A stepper motor sits inside a hollow beam and is fitted through a window in the beam's back. The window needs a removable lid. Positions are from the window's centre.

- Window: 110 mm wide, 61 mm high.
- M3 threads in the beam at ±53 mm sideways and ±34 mm up and down, in a 4 mm wall.
- The motor is 57 mm square, its axis 22 mm to one side. It ends 1 mm inside the beam's outer face, so nothing may reach inward.
- The motor runs warm for two shifts a day, and its heat must get out.
- Fingers must stay out.
- 400 a year.

With only 1 mm behind it, the lid has to be flat. I cut it by laser from 2 mm 5052 sheet, which needs no tool at this volume, and anodise it.

At 120 x 80 mm it overlaps the window by 5 mm at the ends and 9.5 mm above and below. That leaves at least 6 mm from the screw holes' centres to the edges. The holes are 3.4 mm, so the lid finds its threads without fuss.

Six upright slots, 44 x 4 mm and 10 mm apart, have about 1,000 mm² in all. Four of them lie over the motor, 1 mm from its back, so warm air leaves freely only by the other two, about 350 mm². Most of the heat goes through the motor's flange into the aluminium beam that it is bolted to. The slots are too narrow for a finger. The pattern is symmetrical, so the lid can't be fitted the wrong way round.

CAD program (build123d, mm):

```python
"""Motor lid."""

from itertools import product as combinations
from build123d import *

def both(size, middle=0):
    return (middle - size, middle + size)


def row(middle, pitch, count):
    return tuple(middle + pitch * (k - (count - 1) / 2) for k in range(count))


def grid(*axes):
    return list(combinations(*(a if isinstance(a, (tuple, list)) else (a,) for a in axes)))


CUT = Mode.SUBTRACT
CLEAR = {3: 3.4, 4: 4.5, 5: 5.5, 6: 6.6}
CAP_T = 2
LID = (120, 80)
LID_SCREWS = grid(both(53), both(34))


def flat_sheet(size, t, holes, d, radius=2):
    with BuildPart() as piece:
        with BuildSketch():
            RectangleRounded(*size, radius)
            with Locations(*holes):
                Circle(d / 2, mode=CUT)
        extrude(amount=t)
    return piece.part


with BuildPart() as piece:
    add(flat_sheet(LID, CAP_T, LID_SCREWS, CLEAR[3]))
    with BuildSketch():
        with Locations(*grid(row(0, 10, 6), 0)):
            SlotOverall(44, 4, rotation=90)
    extrude(amount=CAP_T, mode=CUT)

result = piece.part
```
